This is the pressure housing of a 40 mm bore clamp cylinder, bolted to a fixture and filled with air at up to 1 MPa. Heights are from its rear face: a rear cover for a 42 mm seat lies between 4.5 and 8.5 mm, and a front cover for the same seat size starts at 51.5 mm, with its ring face at 65.4 mm; SB 42 × 1.5 snap rings hold both, in grooves of 43.2 × 1.6 mm. The piston seal's centre runs from 13.3 to 32.7 mm, one side carries G1/8 ports at 8.5 and 33.5 mm and an M6 locking screw at 55 mm, both ends take M6 screws on a 40 mm square or M5 bolts right through, and 4 mm round reed switches slide in from outside. There is room for 60 × 65 mm across and 80 mm of length; 4,000 are needed a year.

At 4,000 a year an extruded 6063-T6 profile pays: the port rib, two C-slots and three pairs of switch grooves come with the bar. It is sawn to 69 mm, bored, drilled, tapped, honed and hard anodised, so the seal runs on a hard surface.

The section is 52 mm square plus a 5.5 mm rib that gives the ports their thread depth. The side grooves are 3 mm deep, which leaves 3 mm to the bore and 2 mm to the seats. At 1 MPa the seat wall sees about 1 × 21 / 2 = 10.5 MPa. Behind the ring grooves the wall is 1.4 mm at the sides, outside the pressure, but only 0.9 mm where the lower port's edge overlaps the rear groove.

Each port ends in a 2 mm hole, set off its centre to 9.8 and 36.6 mm, beyond the seal's run. A shallow ring with 20° flanks lets the seal pass the upper hole at assembly. The front ring groove keeps 2.0 mm of edge. Mounting holes are 5.3 mm through, with M6 threads below counterbores.

The model, in build123d:

```python
"""Body. The extrusion with its stepped bore, ring grooves, mounting holes and ports."""

from math import radians, tan
from build123d import *

BORE = 40
EDGE, MOUTH = 0.3, 0.5  # chamfers
LEAD_IN = 20  # degrees, where the piston seal enters the bore and on the flanks of the ring relief
M6 = 6
SQUARE, BODY_L, BEVEL = 52, 69, 2.5
RIB_TOP, RIB_FOOT, RIB_H = 16, 21.4, 5.5
RIB_Y = SQUARE / 2 + RIB_H
PROFILE_R = 0.5
GROOVE_LAND, GROOVE_MOUTH, GROOVE_FLOOR, GROOVE_DEPTH, GROOVE_R = 2.2, 8, 9.6, 3, 1.2  # twin switch grooves
SLOT_X, SLOT_Y, SLOT_D, SLOT_MOUTH = 12.4, 23.3, 4.3, 3.4  # C-slots for 4 mm round reed switches
MOUNT_PITCH, MOUNT_THREAD, MOUNT_THREAD_L, MOUNT_HOLE = 40, M6, 10, 5.3  # M6 at both ends, or M5 bolts right through (ISO 273 fine)
MOUNT_CBORE, MOUNT_CBORE_L = 9, 7
PORT_D = 9.728
PORT_DRILL = 8.8
PORT_THREAD_L, PORT_DEPTH, THROTTLE_D = 7.5, 9, 2
RELEASE_PORT_Z, CLAMP_PORT_Z, LOCK_Z = 8.5, 33.5, 55
RELEASE_THROTTLE_Z, CLAMP_THROTTLE_Z = 9.8, 36.6  # off their ports' centres, beyond the piston seal's run
RELIEF_W = 1.2  # floor of the ring relief that takes the piston seal past the upper throttle at assembly
SEAT_D, SEAT_LEAD, SEAT_LEAD_L = 42, 0.4, 0.7  # the lead-in is wider than a cover's O-ring
REAR_STEP_Z, FRONT_STEP_Z, STEP_LEAD = 8.5, 51.5, 1.2
RING_GROOVE_D = 43.2
RING_GROOVE_W = 1.6
FRONT_RING_Z = 65.4
LOCK_D = M6
REAR_T = 4
REAR_Z = REAR_STEP_Z - REAR_T
FROM_BASE = (Align.CENTER, Align.CENTER, Align.MIN)


def lead_in(length):
    """How far a seal's lead-in of that length stands off the diameter, a side."""
    return length * tan(radians(LEAD_IN))


def half_section(points):
    """Half of a round piece's section, from (radius, height) corners."""
    with BuildSketch(Plane.XZ) as section:
        with BuildLine():
            Polyline(*points, close=True)
        make_face()
    return section.sketch


def bit(steps):
    """The shape of a stepped hole that runs down from z = 0, from (diameter, depth) corners."""
    corners = [(d / 2, -depth) for d, depth in steps]
    floor = [(0, corners[-1][1])] if corners[-1][0] else []
    with BuildPart() as hole:
        revolve(half_section([(0, 0), *corners, *floor]), Axis.Z)
    return hole.part


def rib_plane(z, y=RIB_Y):
    """Looks out of the port side at that height."""
    return Plane(origin=(0, -y, z), x_dir=(1, 0, 0), z_dir=(0, -1, 0))


def body_section():
    """The outside of the extrusion."""
    half = SQUARE / 2
    with BuildSketch() as groove:
        run = (GROOVE_FLOOR - GROOVE_MOUTH) / GROOVE_DEPTH
        Polygon((GROOVE_LAND / 2, half + 1), (GROOVE_LAND / 2, half - GROOVE_DEPTH), (GROOVE_FLOOR, half - GROOVE_DEPTH),
                (GROOVE_MOUTH - run, half + 1), align=None)
        fillet(groove.vertices().sort_by(Axis.X)[-1], GROOVE_R)
        fillet(groove.vertices().group_by(Axis.Y)[0].sort_by(Axis.X)[0], PROFILE_R)
        mirror(about=Plane.YZ)
    with BuildSketch() as section:
        Rectangle(SQUARE, SQUARE)
        chamfer(section.vertices(), BEVEL)
        Polygon((-RIB_FOOT / 2, -half), (-RIB_TOP / 2, -RIB_Y), (RIB_TOP / 2, -RIB_Y), (RIB_FOOT / 2, -half), align=None)
        for side in (90, 0, -90):  # the left face's grooves repeat on the back and right faces
            add(groove.sketch, rotation=side, mode=Mode.SUBTRACT)
        with Locations((-SLOT_X, -SLOT_Y), (SLOT_X, -SLOT_Y)):
            Circle(SLOT_D / 2, mode=Mode.SUBTRACT)
            Rectangle(SLOT_MOUTH, half - SLOT_Y, align=(Align.CENTER, Align.MAX), mode=Mode.SUBTRACT)
        fillet([v for v in section.vertices() if max(abs(v.X), abs(v.Y)) > half - 0.01], PROFILE_R)
    return section.sketch


def bore_profile():
    """The body's inside, from the rear face to the front, without the ring grooves and the relief."""
    seat, bore = SEAT_D / 2, BORE / 2
    return [(seat + SEAT_LEAD, 0), (seat, SEAT_LEAD_L), (seat, REAR_STEP_Z), (bore, REAR_STEP_Z), (bore, FRONT_STEP_Z - STEP_LEAD),
            (bore + lead_in(STEP_LEAD), FRONT_STEP_Z), (seat, FRONT_STEP_Z), (seat, BODY_L - SEAT_LEAD_L), (seat + SEAT_LEAD, BODY_L)]


def relief_profile():
    """The shallow ring that the upper throttle opens into; it also leads air round the wear ring as this passes."""
    bore, floor, half = BORE / 2, BORE / 2 + lead_in(STEP_LEAD), RELIEF_W / 2
    return [(r, CLAMP_THROTTLE_Z + z) for r, z in ((bore, -half - STEP_LEAD), (floor, -half), (floor, half), (bore, half + STEP_LEAD))]


thread_end = MOUNT_CBORE_L + MOUNT_THREAD_L
mounting = bit([(MOUNT_CBORE + 2 * MOUTH, 0), (MOUNT_CBORE, MOUTH), (MOUNT_CBORE, MOUNT_CBORE_L), (MOUNT_THREAD, MOUNT_CBORE_L),
                (MOUNT_THREAD, thread_end), (MOUNT_HOLE, thread_end), (MOUNT_HOLE, BODY_L / 2 + 1)])
through = RIB_Y - BORE / 2 + 1
port = bit([(PORT_D + 2 * EDGE, 0), (PORT_D, EDGE), (PORT_D, PORT_THREAD_L), (PORT_DRILL, PORT_THREAD_L), (PORT_DRILL, PORT_DEPTH)])
throttle = bit([(THROTTLE_D, 0), (THROTTLE_D, through)])
lock = bit([(LOCK_D + 2 * EDGE, 0), (LOCK_D, EDGE), (LOCK_D, through)])
inside = bore_profile()
with BuildPart() as body:
    extrude(body_section(), BODY_L)
    revolve(half_section([(0, 0), *inside[:4], *relief_profile(), *inside[4:], (0, BODY_L)]), Axis.Z, mode=Mode.SUBTRACT)
    with Locations(-Plane.XY.offset(REAR_Z), Plane.XY.offset(FRONT_RING_Z)):
        Cylinder(RING_GROOVE_D / 2, RING_GROOVE_W, align=FROM_BASE, mode=Mode.SUBTRACT)
        with Locations((0, 0, -SEAT_LEAD)):  # eases the O-ring past the groove's idle flank
            Cone(SEAT_D / 2, SEAT_D / 2 + SEAT_LEAD, SEAT_LEAD, align=FROM_BASE, mode=Mode.SUBTRACT)
    with Locations(Plane.XY.offset(BODY_L), -Plane.XY), GridLocations(MOUNT_PITCH, MOUNT_PITCH, 2, 2):
        add(mounting, mode=Mode.SUBTRACT)
    with Locations(rib_plane(RELEASE_PORT_Z), rib_plane(CLAMP_PORT_Z)):
        add(port, mode=Mode.SUBTRACT)
    with Locations(rib_plane(RELEASE_THROTTLE_Z), rib_plane(CLAMP_THROTTLE_Z)):
        add(throttle, mode=Mode.SUBTRACT)
    with Locations(rib_plane(LOCK_Z)):
        add(lock, mode=Mode.SUBTRACT)

result = body.part
```
